Needed: 200,000 a year of the drive-end wall for a floor register's box. It carries two damper axles and a control wheel, and must stop that wheel. Datum: mid-width at the face's top; depths downward, distances inward from the wall's inner face.

- Duct opening: y = ±50.8. Face underside: depth 1.2.
- Side walls bring tabs 8 × 0.6 mm at y = ±46.4, depths 11 and 34, to fold over outside.
- Axles, 5.6 mm over corners: y = −21.5, depth 40.2; y = 21.5, depth 39.8.
- Shut blades end 13 mm inward. Close that gap between side flanges at y = ±40.7.
- Wheel axis: y = 22, depth 21.5. Hub face 3.7 mm inward; stud tail 5 mm.
- Wheel sheet: 6.5 to 7.7 mm inward. At both ends of travel a notch edge stands 5.5 mm from the radius pointing 51.5° below +y. Stop it there, 12 mm from the axis, against 115 N.
- A spring foot rubs with 20 N within y = ±13, depths 26 to 43.

One stamping of 1 mm DC01 does all four jobs; it is tumbled and primed.

The plate is 96.8 mm wide, which leaves 1.4 mm of metal outside the tab slots and still enters the opening. Its top stops 0.2 mm short of the face. Axle holes of 5.9 mm give 0.3 mm of play.

A boss pressed 3.5 mm inward brings the stud's seat to within 0.2 mm of the wheel's hub.

The stop is a tab bent inward out of its own window, 11 mm wide. The notch edges push on its narrow edges, so it bends the strong way: 115 N × 7.1 mm over 20 mm³ is 41 MPa. It reaches 0.8 mm past the wheel's sheet. The window lies clear of the area where the spring foot rubs.

At the bottom the plate turns inward as a sill that rises 10° toward the blades and ends 0.6 mm from them.

The part in FreeCAD (millimetres):

```python
"""End plate. The drive end, with a boss for the wheel and a tab that stops it both ways

x runs outward from the middle of the box's length, so the wall's inner face is at x = 121.
y = 0 is mid-width; z = 0 is the face's top and z points up, so depths are negative.
"""

import FreeCAD as App
import Part
from FreeCAD import Vector
from math import cos, radians, sin

FACE_T = 1.2
SIDE_L = 242
BOX_W = 93.4
SIDE_T = 0.6
SILL_W = 6
TAB_DEPTHS = (11, 34)
TAB_W = 8
PLATE_W, PLATE_T, CORNER_R, SILL_RISE = 96.8, 1, 2, 10  # the end sills rise to meet the blades' ends
BOSS_D, BOSS_H, STOP_R, STOP_W, STOP_L, RELIEF = 10, 3.5, 12, 11, 9.5, 1.2
SEAT_GAP = 0.2  # the plate stops short of the face, so that the side walls' top flanges seat on it for welding
FIT = 0.1  # room round a side wall's tab, and for paint
END_GAP = 0.6
AXLE_Y = 21.5
AXLE_DEPTH = 40
AXLE_HOLE = 5.9
SHUT_TILT = 1.5
AXLE_RISE = 0.2
WHEEL_X = 114.5
WHEEL_Y = 22
WHEEL_DEPTH = 21.5
RIM_W = 3.5
CREST_PITCH = 24
FIRST_CREST = 114
CREST_COUNT = 7
NOTCH_LEAD = 18  # degrees from the last crest of the wheel's grip to the middle of the stop tab
OVERRUN = 5  # degrees past shut to the stop tab: the wheel takes up the play, and presses the blades home
BAR_T = 0.5
RIM_GAP = 1.5  # the wheel's rim passes the spring whose foot rubs on the plate, also when the wheel tips on its stud
COLLAR_L = 1
STUD_TAIL_D = 5
RIVET_FIT = 0.2
END_X, END_TOP, WALL_Y = SIDE_L / 2, FACE_T + SEAT_GAP, BOX_W / 2 - SIDE_T  # END_X and WALL_Y: the box's inside
SILL_Y = BOX_W / 2 - SILL_W
AXLES = [(side * AXLE_Y, side * AXLE_RISE - AXLE_DEPTH) for side in (-1, 1)]
PLATE_DEPTH = AXLE_DEPTH + AXLE_RISE + AXLE_HOLE / 2 + 2 * PLATE_T  # where an end sill's bend begins
TAB_SLOTS = [(side * (WALL_Y - FIT + PLATE_T / 2), -depth) for side in (-1, 1) for depth in TAB_DEPTHS]
BAR_X = WHEEL_X - RIM_W - RIM_GAP - BAR_T
BLADE_NEAR = BAR_X - COLLAR_L
NOTCH_TO = FIRST_CREST - (CREST_COUNT - 1) * CREST_PITCH - NOTCH_LEAD
STOP_ANGLE = radians(SHUT_TILT + NOTCH_TO - OVERRUN + 180)


def k_factor(t, radius):
    """Neutral layer of a bend."""
    return 0.5 if radius > 3 * t else 0.38


def allowance(angle, t, radius=None):
    """Flat length of a bend; its inside radius is one thickness unless it is given."""
    radius = radius or t
    return radians(angle) * (radius + k_factor(t, radius) * t)


def on_arc(center, radius, angle):
    """The point of an arc at an angle in degrees."""
    return center + Vector(radius * cos(radians(angle)), radius * sin(radians(angle)), 0)


def emboss(width, height, under):
    """A round swell with walls at 45 degrees; `under` lowers it by the sheet's thickness."""
    base = Vector(END_X + under, WHEEL_Y, -WHEEL_DEPTH)
    return Part.makeCone(width / 2 + height, width / 2, height, base, Vector(-1, 0, 0))


def end_plate_wall():
    """The wall of an end plate, with slots for the sides' tabs and holes for the axles."""
    slot_w = TAB_W + 2 * FIT
    slots = [
        Part.makeBox(PLATE_T, PLATE_T, slot_w, Vector(END_X, y - PLATE_T / 2, z - slot_w / 2))
        for y, z in TAB_SLOTS
    ]
    holes = [Part.makeCylinder(AXLE_HOLE / 2, PLATE_T, Vector(END_X, y, z), Vector(1, 0, 0)) for y, z in AXLES]
    wall = Part.makeBox(PLATE_T, PLATE_W, PLATE_DEPTH - END_TOP, Vector(END_X, -PLATE_W / 2, -PLATE_DEPTH))
    corners = [edge for edge in wall.Edges if edge.BoundBox.XLength > PLATE_T / 2]
    return wall.makeFillet(CORNER_R, corners).cut(slots + holes)


def sill_length(blade_end):
    """The straight part of an end sill, which reaches to the blades' ends."""
    rise = radians(SILL_RISE)
    return (END_X - PLATE_T - 2 * PLATE_T * sin(rise) - abs(blade_end) - END_GAP) / cos(rise)


def end_sill(blade_end):
    """A sill that closes the gap to the shut blades."""
    t = PLATE_T
    half_w = SILL_Y - END_GAP / 2
    root = Vector(END_X - t, -PLATE_DEPTH, -half_w)
    bend = 90 + SILL_RISE
    length = sill_length(blade_end)
    outer, inner = on_arc(root, 2 * t, -bend), on_arc(root, t, -bend)
    outer_top, inner_top = root + Vector(2 * t, 0, 0), root + Vector(t, 0, 0)
    outer_tip = on_arc(outer, length, 180 - SILL_RISE)
    inner_tip = on_arc(inner, length, 180 - SILL_RISE)
    profile = Part.Wire([
        Part.Arc(outer_top, on_arc(root, 2 * t, -bend / 2), outer).toShape(),
        Part.makeLine(outer, outer_tip),
        Part.makeLine(outer_tip, inner_tip),
        Part.makeLine(inner_tip, inner),
        Part.Arc(inner, on_arc(root, t, -bend / 2), inner_top).toShape(),
        Part.makeLine(inner_top, outer_top),
    ])
    sill = Part.Face(profile).extrude(Vector(0, 0, 2 * half_w))
    sill.rotate(Vector(0, 0, 0), Vector(1, 0, 0), 90)
    return sill


t = PLATE_T
stop_origin = Vector(END_X, WHEEL_Y - STOP_R * cos(STOP_ANGLE), -WHEEL_DEPTH - STOP_R * sin(STOP_ANGLE))
stop_x = Vector(0, cos(STOP_ANGLE), sin(STOP_ANGLE))
stop_y = Vector(1, 0, 0)
stop_placement = App.Placement(stop_origin, App.Rotation(stop_x, stop_y, stop_x.cross(stop_y), "XYZ"))

stud_hole = Part.makeCylinder(
    (STUD_TAIL_D + RIVET_FIT) / 2,
    2 * (BOSS_H + t),
    Vector(END_X - BOSS_H - t, WHEEL_Y, -WHEEL_DEPTH),
    Vector(1, 0, 0),
)

# The opening that the stop tab is bent out of; the tab stands at the origin.
window_l = STOP_L - 2 * t + allowance(90, t) + RELIEF
window_w = STOP_W + 2 * RELIEF
stop_window = Part.makeBox(
    window_l,
    2 * (BOSS_H + t),
    window_w,
    Vector(1.5 * t - window_l, -BOSS_H - t, -window_w / 2),
)
stop_window.Placement = stop_placement

side_z = -STOP_W / 2
bend_center = Vector(1.5 * t, -t, side_z)
outer_start, outer_end = Vector(1.5 * t, t, side_z), Vector(-t / 2, -t, side_z)
inner_start, inner_end = Vector(t / 2, -t, side_z), Vector(1.5 * t, 0, side_z)
outer_tip, inner_tip = Vector(-t / 2, t - STOP_L, side_z), Vector(t / 2, t - STOP_L, side_z)
outer_root, inner_root = Vector(1.5 * t + FIT, t, side_z), Vector(1.5 * t + FIT, 0, side_z)
stop_profile = Part.Wire([
    Part.makeLine(outer_root, outer_start),
    Part.Arc(outer_start, on_arc(bend_center, 2 * t, 135), outer_end).toShape(),
    Part.makeLine(outer_end, outer_tip),
    Part.makeLine(outer_tip, inner_tip),
    Part.makeLine(inner_tip, inner_start),
    Part.Arc(inner_start, on_arc(bend_center, t, 135), inner_end).toShape(),
    Part.makeLine(inner_end, inner_root),
    Part.makeLine(inner_root, outer_root),
])
stop_tab = Part.Face(stop_profile).extrude(Vector(0, 0, STOP_W))
stop_tab.Placement = stop_placement

result = (
    end_plate_wall()
    .fuse(end_sill(BLADE_NEAR))
    .fuse(emboss(BOSS_D, BOSS_H, 0))
    .cut(emboss(BOSS_D, BOSS_H, t))
    .cut(stud_hole)
    .cut(stop_window)
    .fuse(stop_tab)
    .removeSplitter()
)
Part.show(result)
```
